A robot's clamp arm needs something solid to rest on when shut, so that blows from above don't reach its actuator. That is this part, one on each side.

It stands on a horizontal steel tube, 25.4 mm square with a 1.2 mm wall, running fore and aft. Datum: the tube's top face, directly under the contact's middle, which lies 2.3 mm inboard of the tube's own middle. The arm's flat steel beam comes down there, 40.1 mm above the datum. Its underside is 50.8 mm long fore and aft and rises 20° toward the rear.

The worst case is an opponent's weight on the arm's tip, the arm's own weight and the actuator's push, all on one stop: 1.45 kN. Keep within 45 mm fore and aft of the datum, and within the tube's width. Indoor use, with grit and knocks. Two a year.

The load is mainly compression over a short height, so an upright plate is enough for the stop itself: 3.04 mm S355, laser-cut and welded along its foot. The top is cut at 20° to lie along the beam, with about 28 mm of flat left between rounded corners. Contact pressure is 1,450 / (28 × 3.04) = 17 MPa. As a free-standing strip 37 mm high it would buckle only at about 25 kN.

The thin tube under it is the weak point, and an upright standing straight on it would overload it. The beam presses square to the 20° top, so the load leans to the rear and meets the tube 40.1 × tan 20° = 14.6 mm behind the datum. Over a 60 mm foot that is 1,450 × cos 20° / 60 = 22.7 N/mm on average, but 22.7 × (1 + 6 × 14.6 / 60) = 56 N/mm at the rear end. On the wall's 23 mm span, 2.3 mm off its middle, that would come to about 770 MPa, against a yield of 355 MPa, and dent it.

So the upright stands on a 60 × 25 mm foot plate of the same 3.04 mm steel. This is centred on the tube and welded to it along both long edges, in the grooves over the tube's rounded corners, and takes the load to the side walls. The upright's foot is 3.04 mm higher than the tube, so the load meets the plate 37.1 × tan 20° = 13.5 mm behind the datum, with 22.7 × (1 + 6 × 13.5 / 60) = 53 N/mm at the rear end. Even hinged at its welded edges and with no help from the wall under it, the plate bends to only about 210 MPa. The nearer side wall carries 53 × 14.8 / 25 / 1.2 = 26 MPa. An upright with a foot as short as its 32 mm top would put about 150 N/mm on the plate and bend it to about 590 MPa, so the sides spread downward from 32 to 60 mm.

The upright stands 2.3 mm inboard of the foot plate's middle, so the two stops are mirror images, welded from the same blanks.

The model, in OpenSCAD:

```openscad
// Stop for the clamp arm. Stands on the fore-and-aft tube; its top lies along the
// shut arm's beam. The origin is the datum, in the middle of the upright's thickness;
// y points up, x to the rear and z outboard. The other side's stop is the mirror image.

$fn = 96;

BASE = 25.4;
RAIL_H = 25.4;
STIFF = 3.04;

BASE_Z = 26;  // ground clearance
BASE_TOP = BASE_Z + BASE;
DISC_Z = 168;
TILT = 20;
NOSE_TOP = -56;
STOP_FOOT = 60;
STOP_SEAT = 32;  // the shut jaw rests on two stops
STOP_PLATE_W = 25;  // foot plate: width
STOP_PLATE_Z = 2.3;  // and its middle, which is the tube's
STOP_H = DISC_Z + (NOSE_TOP - RAIL_H) * cos(TILT) - BASE_TOP;
STOP_R = 3;  // rounding of the seat's ends

run = STOP_SEAT / 2 * cos(TILT);
rise = STOP_SEAT / 2 * sin(TILT);

// Rounded at the seat, square at the foot, which reaches into the plate.
module upright() {
    linear_extrude(STIFF, center = true)
        hull() {
            offset(r = STOP_R) offset(delta = -STOP_R)
                polygon([
                    [-STOP_FOOT / 2, STIFF],
                    [STOP_FOOT / 2, STIFF],
                    [run, STOP_H + rise],
                    [-run, STOP_H - rise]
                ]);
            translate([-STOP_FOOT / 2, STIFF / 2])
                square([STOP_FOOT, STIFF / 2]);
        }
}

union() {
    upright();
    translate([0, STIFF / 2, STOP_PLATE_Z])  // takes the load to the tube's side walls
        cube([STOP_FOOT, STIFF, STOP_PLATE_W], center = true);
}
```
